Between a robot's tool flange and its spot welding gun sits one connecting piece. Take the flange's face and axis as the datum, with z up. The flange follows ISO 9409-1: a 100 mm recess 8 mm deep, six M10 threads on a 160 mm circle from 30° (angles run from y to z), and a 10 mm pin hole on that circle at −60°. The gun's two side plates are 176 mm apart inside. Each takes M8 screws at z = −112, −72, 20 and 66 mm and 10 mm dowels, which enter 12 mm, at z = −92 and −18 mm, all 15 mm ahead of the flange. A hose mast stands on top at z = 100 mm, with M8 screws at y = 37 and 79 mm, also 15 mm ahead of the flange. The load is 210 kg centred 240 mm ahead of the flange, and hard stops triple it. 400 are needed a year.

The side plates leave a slot 176 mm wide, so a plain block fills it and takes screws from the front, the top and both sides. I mill it from 6061-T6 plate in two set-ups. At 30 mm thick it centres the side holes 15 mm ahead of the flange and still sinks the M10 heads in counterbores 11 mm deep.

A spigot of 99.94 mm, 5 mm long, centres it in the recess, so the pin only has to fix the angle.

The load's moment is 210 × 9.81 × 0.24 = 494 N m, about 1,480 N m in a hard stop. Half goes to each side, and over the 74 mm between the dowels that is 10 kN a dowel. On 10 mm × 12 mm of aluminium it presses with 83 MPa, even if the screws slip. The block runs from z = −132 to 100 mm, which leaves 20 mm below the lowest screw.

The part in OpenSCAD (millimetres):

```openscad
// Gun adapter, drawn lying on the flange's face: x here is the brief's y, y is its z (up), and z runs ahead from the flange.

$fn = 96;

GUN_CLOCK = 60;  // the gun is pinned so far round on the flange that its hose winds up alike both ways
PLAY = 0.06;
PRESS = 0.04;
PITCH = 1.25;  // M8
CLEAR = 11;    // M10
HEAD = 16;     // M10, ISO 4762
FLANGE_PCD = 160;
FLANGE_RECESS = 100;
ADAPTER_T = 30;
ADAPTER_SPIGOT = 5;
ADAPTER_LOW = -132;
GUN_HALF = 88;

TOOL_SCREWS = [for (k = [0:5]) 30 + k * 60];
ADAPTER_SPOTS = [-112, -72, 20, 66];
ADAPTER_DOWELS = [-92, -18];
MAST_AT = [58, 100, ADAPTER_T / 2];
MAST_FOOT_SCREWS = [-21, 21];
DOWEL = 10 - PRESS / 2;
eps = 0.01;

// Holes go down along -z from the face at z = 0.
module drill(d, depth) {
    translate([0, 0, -depth]) cylinder(d = d, h = depth + eps);
}

// Counterbored clearance hole for a cap screw.
module sunk(depth, sink) {
    drill(CLEAR, depth + eps);
    drill(HEAD + 1.5, sink);
}

// M8 thread with its tapping drill running on below.
module tap(depth) {
    drill(8, depth);
    drill(8 - PITCH, depth + 3 * PITCH);
}

module side_holes() {
    for (y = ADAPTER_SPOTS)
        translate([GUN_HALF, y, ADAPTER_T / 2]) rotate([0, 90, 0]) tap(16);
    for (y = ADAPTER_DOWELS)
        translate([GUN_HALF, y, ADAPTER_T / 2]) rotate([0, 90, 0]) drill(DOWEL, 14);
}

module adapter() {
    difference() {
        union() {
            translate([-GUN_HALF, ADAPTER_LOW, 0])
                cube([2 * GUN_HALF, MAST_AT.y - ADAPTER_LOW, ADAPTER_T]);
            translate([0, 0, -ADAPTER_SPIGOT])
                cylinder(d = FLANGE_RECESS - PLAY, h = ADAPTER_SPIGOT + 1);
        }

        // Flange screws and pin
        for (a = TOOL_SCREWS)
            rotate([0, 0, a]) translate([FLANGE_PCD / 2, 0, ADAPTER_T]) sunk(ADAPTER_T, 11);
        rotate([0, 0, -GUN_CLOCK]) translate([FLANGE_PCD / 2, 0, -eps])
            cylinder(d = DOWEL, h = 12 + eps);

        // Mast foot screws
        for (s = MAST_FOOT_SCREWS)
            translate(MAST_AT + [s, 0, 0]) rotate([-90, 0, 0]) tap(21);

        // Screws and dowels in both sides
        side_holes();
        mirror([1, 0, 0]) side_holes();
    }
}

adapter();
```
